In a floor sweeper's frame, a cross wall closes the front of the roller's chamber above the litter's way in, and stiffens the deck near the front castor. It spans two side plates, 4 mm thick, with inner faces 500 mm apart; each has a slot 30.2 × 4.2 mm centred 212 mm above the floor. The deck's underside is at 249. A sliding gate moves up and down behind the wall, its front face 6 mm behind the wall's front plane; when shut, the gate's top edge is at 178. The castor loads the deck with about 350 N at 76 mm either side of the centre. Dust and grit strike the wall all day. The yearly need is 300.

A flat plate does both jobs: it shuts the chamber and acts as a deep beam under the deck. I cut it from 4 mm S235, which leaves 2 mm to the moving gate.

It runs from the deck down to 168 mm, so it overlaps the shut gate by 10 mm and leaves the litter's way open below. That makes it 81 mm deep. The castor's load gives 350 N × 174 mm = 61 N m, and the section is 4 × 81² / 6 = 4,370 mm³, so the stress is 14 MPa. Jolts of several times that are harmless.

A 30 mm tab at each end enters the side plate's slot and sets height and squareness for welding. There are no bends or holes. It is powder coated with the finished frame.

The model, in CadQuery:

```python
"""Tunnel wall."""

import cadquery as cq

TAB = 30

DECK_Z, DECK_T, PLATE = 254, 5, 4  # top of the deck, its thickness, and the frame's other sheet
DECK_UNDER = DECK_Z - DECK_T
FRAME_X = 250  # inside of the side plates
SHEET = 4
TUNNEL_Y = 462
TUNNEL_FOOT = 168
TUNNEL_TABS = (212,)

result = (
    cq.Workplane("XZ", origin=(0, TUNNEL_Y + SHEET, 0))
    .moveTo(0, (TUNNEL_FOOT + DECK_UNDER) / 2)
    .rect(2 * FRAME_X, DECK_UNDER - TUNNEL_FOOT)
    .extrude(SHEET)
    .pushPoints([(0, z) for z in TUNNEL_TABS])
    .rect(2 * (FRAME_X + PLATE), TAB)
    .extrude(SHEET)
)
```
